- Carries a motor's rotor and drives a ring gear at 10:1 round a right angle; 1,300 rpm, both ways.
- Datum: outer face of the rear bearing, distances toward the gear.
- Rear bearing 8 × 7 at 0 to 7, fixed both ways; a DIN 471 circlip fits outside it.
- Rotor core, 12 mm bore, at 17 to 57, pressed on from the rear.
- Front bearing 10 × 6 at 66 to 72.
- Lip seal for 9 mm at 75 to 82, lip at 80. The driving end passes through it at assembly.
- Ring gear: 30 teeth, 27 to 36 mm across, axis at 103.3, offset 8 mm. Its gaps are cut with a 1 mm ball mill.
- Jam load: 0.43 N m, 280 N thrust, 260 N sideways, both at 3 mm radius and 89.5 from the datum.
- Grease at the gear end. 4,000 a year.

Cutting the pinion on the shaft saves a joint where there is no room for one. The teeth need a hard surface over a tough core, so the steel is 16MnCr5, turned, chased, case-hardened and ground on its seats.

The pinion has three starts of 7.8 mm lead on a 10° cone. Its crests are about 0.9 mm wide, which sets a ring gap that the 1 mm cutter can just enter. Its large end is 8.5 mm, which leaves room for a thin sleeve, 0.2 mm in the wall, on its way through a seal made for 9 mm. The seal's free lip is tighter than 9 mm and bare teeth would cut it, so the sleeve must cover them at assembly.

Diameters fall from the 14 mm core shoulder toward each end, so the core, bearings and seal each slide over smaller steps. A 5 mm neck gives the thread tool its run-out. It is the weakest section: (260 × 5.5 + 280 × 3) / 12.3 mm³ = 185 MPa in a jam, which this steel carries. Radii of 1.5 mm ease it.

The part in FreeCAD (millimetres):

```python
"""Rotor shaft. z runs toward the gear; the brief's datum, the rear bearing's outer face, lies at z = 6.5."""

import math
import FreeCAD as App
import Part
from FreeCAD import Vector

FRONT_BEARING = (10, 22, 6)  # 6900, floating
REAR_BEARING = (8, 22, 7)  # 608, locked against the pinion's thrust
MOTOR_SEAL = (9, 22, 7)
JOURNAL_PRESS = 0.006
CORE_PRESS = 0.03
LEAD_IN = 0.5
FRONT_BEARING_AT = 72.5
SHAFT_GROOVE = 7.6
SHAFT_GROOVE_WIDTH = 0.9
REAR_BEARING_AT = 6.5
REAR_BEARING_END = REAR_BEARING_AT + REAR_BEARING[2]
SHEET, SHEETS, STACK_AT = 0.5, 80, 23.5
STACK = SHEET * SHEETS
ROTOR_BORE = 12
REAR_STEP, STACK_SHOULDER, FRONT_STEP = 11.5, 14, 12.5  # the shaft beside the rear bearing, the stack and the front bearing
STARTS = 3
WORM_LEAD, WORM_CONE, WORM_FLANK = 7.8, 10, 25  # the flanks lean 25 degrees from square to the axis
WORM_TIP, WORM_DEPTH, WORM_GAP = 8.5, 1.5, 0.3  # the large end, the teeth's depth and the width of a gap's floor
WORM_PITCH = WORM_LEAD / STARTS
WORM_FROM, WORM_TO, WORM_CHAMFER, NECK, NECK_RADIUS, SEAL_LAND_END = 92.5, 101.5, 0.3, 5, 1.5, 89


def slope(angle, length):
    return length * math.tan(math.radians(angle))


def turned(profile):
    """A ring or shaft from its half section: (diameter, z) all round."""
    points = [Vector(d / 2, 0, z) for d, z in profile]
    face = Part.Face(Part.makePolygon(points + [points[0]]))
    return face.revolve(Vector(0, 0, 0), Vector(0, 0, 1), 360)


ROTOR_END = REAR_BEARING_AT - 2


def rotor_shaft_profile():
    """(diameter, z) from the rear end to the seal land."""
    rear, core, front, land = REAR_BEARING[0] + JOURNAL_PRESS, ROTOR_BORE + CORE_PRESS, FRONT_BEARING[0] + JOURNAL_PRESS, MOTOR_SEAL[0]
    stack_end, journal_end = STACK_AT + STACK, FRONT_BEARING_AT + FRONT_BEARING[2]
    return [(rear - 2 * LEAD_IN, ROTOR_END), (rear, ROTOR_END + LEAD_IN), (rear, REAR_BEARING_END), (REAR_STEP, REAR_BEARING_END), (REAR_STEP, STACK_AT - 2), (core, STACK_AT - 1),
            (core, stack_end), (STACK_SHOULDER, stack_end), (STACK_SHOULDER, FRONT_BEARING_AT - 2), (FRONT_STEP, FRONT_BEARING_AT - 1), (FRONT_STEP, FRONT_BEARING_AT),
            (front, FRONT_BEARING_AT), (front, journal_end), (land, journal_end + 1), (land, SEAL_LAND_END - 1), (WORM_TIP, SEAL_LAND_END)]


def worm_tip(z):
    """The radius of the pinion's face cone at this height."""
    return WORM_TIP / 2 - slope(WORM_CONE, z - WORM_FROM)


def worm_outline():
    """(diameter, z) along the pinion's face cone and the chamfer at its small end."""
    small_end = 2 * worm_tip(WORM_TO - WORM_CHAMFER)
    return [(WORM_TIP, WORM_FROM), (small_end, WORM_TO - WORM_CHAMFER), (small_end - 2 * WORM_CHAMFER, WORM_TO)]


def worm_groove(first, last):
    """A length of one right-hand tooth gap, between these angles; behind the large end it runs out level."""
    depth = WORM_DEPTH + 0.3
    mouth = WORM_GAP + 2 * slope(WORM_FLANK, depth)
    sections = []
    for angle in range(first, last + 1, 20):
        z = WORM_FROM - WORM_PITCH / 2 + WORM_LEAD * angle / 360
        root = worm_tip(max(z, WORM_FROM)) - WORM_DEPTH
        corners = [(root, z - WORM_GAP / 2), (root + depth, z - mouth / 2), (root + depth, z + mouth / 2), (root, z + WORM_GAP / 2)]
        a = math.radians(angle)
        points = [Vector(r * math.cos(a), r * math.sin(a), h) for r, h in corners]
        sections.append(Part.makePolygon(points + [points[0]]))
    return Part.makeLoft(sections, True, False, False, 8)


def washer(size):
    inside, outside, thickness = size
    return turned([(inside, 0), (outside, 0), (outside, thickness), (inside, thickness)])


lengths = [worm_groove(-20, 60), worm_groove(60, 300), worm_groove(300, 540)]
shaft = turned([(0, ROTOR_END), *rotor_shaft_profile(), (NECK, SEAL_LAND_END), (NECK, WORM_FROM), *worm_outline(), (0, WORM_TO)])
neck_edges = [e for e in shaft.Edges if isinstance(e.Curve, Part.Circle) and abs(e.Curve.Radius - NECK / 2) < 0.01]
shaft = shaft.makeFillet(NECK_RADIUS, neck_edges)
groove = washer((SHAFT_GROOVE, REAR_STEP, SHAFT_GROOVE_WIDTH))
shaft = shaft.cut(groove.translated(Vector(0, 0, REAR_BEARING_AT - SHAFT_GROOVE_WIDTH)))
for start in range(STARTS):
    for length in lengths:
        shaft = shaft.cut(length.rotated(Vector(0, 0, 0), Vector(0, 0, 1), 360 * start / STARTS))

result = shaft.removeSplitter()
Part.show(result)
```
